- Closes a digital piano's cabinet from below and carries its works.
- Datum: x from the cabinet's back, y from mid-length. The opening runs from x = 12 to 254 mm and is 1,205 mm long.
- 3.5 mm screws come up through it into: wall blocks at x = 22.5 (y ±135, ±400), x = 243.5 (y ±135, ±400, ±575) and x = 38 (y ±592); a steel key bar at x = 220 (y ±135, ±400, ±540); four key frames at x = 95 and 177, each with screws 270 mm apart, centred at y = -447.4, -150.4, 146.6 and 443.6.
- Two downward loudspeakers, cones about 45 mm, at x = 42, y ±545; screws 42 mm apart, square.
- Main board's screws 34 x 130 mm apart, centred at x = 42.5, y = 245.
- M5 tee nuts, 6.5 mm barrels, at x = 55, y ±330 and ±400.
- Air must pass near both ends. The key bar supplies the stiffness.
- 30,000 a year.

Since the key bar gives the stiffness, the board only has to hold screws and close the box. I use 9 mm MDF, left bare because it faces the floor. It is sawn to 241 x 1,204 mm, which leaves 0.5 mm all round to drop into the glued cabinet.

All the holes are then cut on the router in one setting, inner face up. Screws from below get 4 mm clearance holes. Loudspeakers and main board are screwed from inside, into 2 mm pilots 7.8 mm deep, so 1.2 mm of board stays closed beneath them.

Under each loudspeaker I put 37 holes of 4.5 mm instead of one large opening. They spread over the whole cone, protect it from fingers, and keep webs of 2.5 mm between them. A slot of 70 x 6 mm near each end lets air through. The key bar, 25 mm wide, and the wall block at y = ±575 lie over its front part, so only some 36 mm of its length, behind the bar, stays open.

CAD program (FreeCAD, mm):

```python
"""Bottom."""

import FreeCAD as App
import Part
from FreeCAD import Vector
from math import cos, radians, sin

LENGTH = 1235
DEPTH = 266
CHEEK_T, PANEL_T, BOTTOM_T = 15, 12, 9
INNER = LENGTH - 2 * CHEEK_T
BLOCK = (21, 50, 15)
BLOCK_YS = (-400, -135, 135, 400)
END_BLOCK_Y = 575
BAR_X = 220
BAR_YS = (-540, *BLOCK_YS, 540)
SPEAKERS = [(42, -545), (42, 545)]
SPEAKER_PITCH = 42
SOUND_HOLE, SOUND_STEP = 4.5, 7
VENTS, VENT_L, VENT_W = [(206, -560), (206, 560)], 70, 6
TEE_NUTS = [(55, y) for y in (-400, -330, 330, 400)]  # for the straps that hold the piano on its stand, whose arms shift along y with the height
KEYS = 88
OCTAVE = 162
PITCH, WHITE = OCTAVE / 12, OCTAVE / 7
ACTION_Y = round((9 + KEYS / 2) * PITCH - (5 + 52 / 2) * WHITE, 1)  # centres the white keys between the cheeks
SECTION_KEYS = 22
SECTION_L = SECTION_KEYS * PITCH
FOOT_XS = (95, 177)
FOOT_Y = 10 * PITCH
MAIN_AT = (33.5, 245)
MAIN_SCREWS = (34, 130)
MAIN_SHIFT = 9  # of its screws, toward the front


def grid(centre, dx, dy, nx=2, ny=2):
    return [(centre[0] + (i - (nx - 1) / 2) * dx, centre[1] + (j - (ny - 1) / 2) * dy) for i in range(nx) for j in range(ny)]


def slot(x, y, length, width, height):
    a, r = (length - width) / 2, width / 2
    wire = Part.Wire([
        Part.LineSegment(Vector(x - a, y - r, 0), Vector(x + a, y - r, 0)).toShape(),
        Part.Arc(Vector(x + a, y - r, 0), Vector(x + a + r, y, 0), Vector(x + a, y + r, 0)).toShape(),
        Part.LineSegment(Vector(x + a, y + r, 0), Vector(x - a, y + r, 0)).toShape(),
        Part.Arc(Vector(x - a, y + r, 0), Vector(x - a - r, y, 0), Vector(x - a, y - r, 0)).toShape(),
    ])
    return Part.Face(wire).extrude(Vector(0, 0, height))


def holes(points, diameter, depth=BOTTOM_T):
    return [Part.makeCylinder(diameter / 2, depth, Vector(x, y, BOTTOM_T - depth)) for x, y in points]


SECTION_YS = [ACTION_Y + (k - 1.5) * SECTION_L for k in range(4)]
FRAME_SCREWS = [(x, y + s * FOOT_Y) for y in SECTION_YS for x in FOOT_XS for s in (-1, 1)]
BAR_SCREWS = [(BAR_X, y) for y in BAR_YS]
BOTTOM_SCREWS = [
    *[(PANEL_T + BLOCK[0] / 2, y) for y in BLOCK_YS],  # Rear panel
    *[(DEPTH - PANEL_T - BLOCK[0] / 2, y) for y in (-END_BLOCK_Y, *BLOCK_YS, END_BLOCK_Y)],  # Front rail
    *[(PANEL_T + 1 + BLOCK[1] / 2, -s * (INNER / 2 - BLOCK[0] / 2)) for s in (1, -1)],  # Bass cheek, treble cheek
]
SPEAKER_HOLES = grid((0, 0), SPEAKER_PITCH, SPEAKER_PITCH)
SPEAKER_SCREWS = [(x + u, y + v) for x, y in SPEAKERS for u, v in SPEAKER_HOLES]
SPACERS = grid((MAIN_AT[0] + MAIN_SHIFT, MAIN_AT[1]), *MAIN_SCREWS)
SOUND_FIELD = [(0, 0)] + [(n * SOUND_STEP * cos(radians(60 * k / n)), n * SOUND_STEP * sin(radians(60 * k / n))) for n in (1, 2, 3) for k in range(6 * n)]
SOUND_HOLES = [(x + u, y + v) for x, y in SPEAKERS for u, v in SOUND_FIELD]
BOTTOM = (DEPTH - 2 * PANEL_T - 1, INNER - 1)

bottom = Part.makeBox(*BOTTOM, BOTTOM_T, Vector((DEPTH - BOTTOM[0]) / 2, -BOTTOM[1] / 2, 0))
bottom = bottom.cut([slot(x, y, VENT_L, VENT_W, BOTTOM_T) for x, y in VENTS])

# Screw holes
bottom = bottom.cut(holes(FRAME_SCREWS + BAR_SCREWS + BOTTOM_SCREWS, 4))
# Seats for the tee nuts
bottom = bottom.cut(holes(TEE_NUTS, 6.5))
# Pilots for speakers and main board
bottom = bottom.cut(holes(SPEAKER_SCREWS + SPACERS, 2, 7.8))
# Sound holes
bottom = bottom.cut(holes(SOUND_HOLES, SOUND_HOLE))

result = bottom
Part.show(result)
```
